A gripper's claw has two fingers, each made of two of these plates side by side. Coordinates are from the finger's pivot, x outward from the claw's middle and y up, with the finger open.

- Pivot: a steel tube of 24 mm outside diameter, joined to both plates.
- Drive: a hardened 12 mm pin, guided upright, rises from (−113, 0) to (−113, 40). It must close the finger by 13° and press hardest at the end. Each plate takes 620 N along the pin's path.
- Pad: held by an M8 bolt at (10, −173). A bar 60 mm wide joins the two plates behind it, from x = 22 to 28 and y = −201 to −145.
- The opposite finger's plate runs alongside on the same pin, with its middle plane 6 mm away.
- Chips and coolant; 500,000 grips.
- 480 a year.

The plate is a bell crank: one arm reaches in to the pin, the other down to the pad. The neighbouring plate limits the thickness. At 5 mm there is 1 mm between them.

The pin works in a slanted slot, 64° from level and 12.4 mm wide. As the finger closes, the slot turns to within about 13° of the pin's path, so it acts as a wedge. The pin then presses with 620 / sin 12.6° = 2.8 kN on a line 5 mm long. The contact stress is 0.418 × √(2,840 × 210,000 / (5 × 6)) = 1,860 MPa. S355 starts to dent at about 600 MPa. Wear plate of 450 HB, with a yield near 1,200 MPa, holds to about 2,000.

At least 9 mm of steel surrounds the slot. The pin needs 14 mm of it, and 1 mm is spare at each end. The shank is broad, with a 20 mm slot along it.

Laser cutting suits hard plate, since every hole comes out with the outline. The plate is preheated before it is welded to its tube.

The model, in build123d:

```python
"""Finger plate. A bell crank about the origin: its arm reaches in to the centre pin."""

import math
from build123d import *

WELD_PLAY = 0.4
CLAW_T = 5
FINGER_X = 113
PIN_D = 12
SLOT_ANGLE, SLOT_TRAVEL = 64, 14  # the centre pin wedges a finger shut along this slot, by 13 degrees: bars of 90 to 115
FINGER_HUB_D = 24
PAD_Z = -173
PAD_BOLT = 10
X = Vector(1, 0, 0)


def polar(r, angle, z=0):
    return Vector(r * math.cos(math.radians(angle)), r * math.sin(math.radians(angle)), z)


def outline(*points):
    """A polygon; a third number rounds that corner."""
    with BuildSketch() as s:
        with BuildLine():
            Polyline(*[p[:2] for p in points], close=True)
        make_face()
        for p in points:
            if len(p) > 2:
                fillet(s.vertices().sort_by_distance((p[0], p[1], 0))[0], p[2])
    return Sketch([f if f.normal_at().Z > 0 else -f for f in s.sketch.faces()])


SLOT_WAY = polar(1, 180 - SLOT_ANGLE)

nose = [(29 - FINGER_X, 16, 20), (9 - FINGER_X, 32, 10), (-25 - FINGER_X, 32, 12), (-19 - FINGER_X, -16, 12)]
with BuildPart() as p:
    with BuildSketch():
        add(outline((17, 20, 18), *nose, (-64, -18, 12), (-52, -100, 40), (-24, -148, 8), (-2, -174, 8), (-30, -232, 5), (-8, -246, 6), (47, -184, 12)))
        Circle((FINGER_HUB_D + WELD_PLAY) / 2, mode=Mode.SUBTRACT)
        with Locations(SLOT_WAY * SLOT_TRAVEL / 2 - X * FINGER_X):
            SlotCenterToCenter(SLOT_TRAVEL + 2, PIN_D + 0.4, rotation=-SLOT_ANGLE, mode=Mode.SUBTRACT)
        with Locations((-10, -72)):
            SlotCenterToCenter(74, 20, rotation=98, mode=Mode.SUBTRACT)
        with Locations((PAD_BOLT, PAD_Z)):
            Circle(4.5, mode=Mode.SUBTRACT)
    extrude(amount=CLAW_T)

result = p.part
```
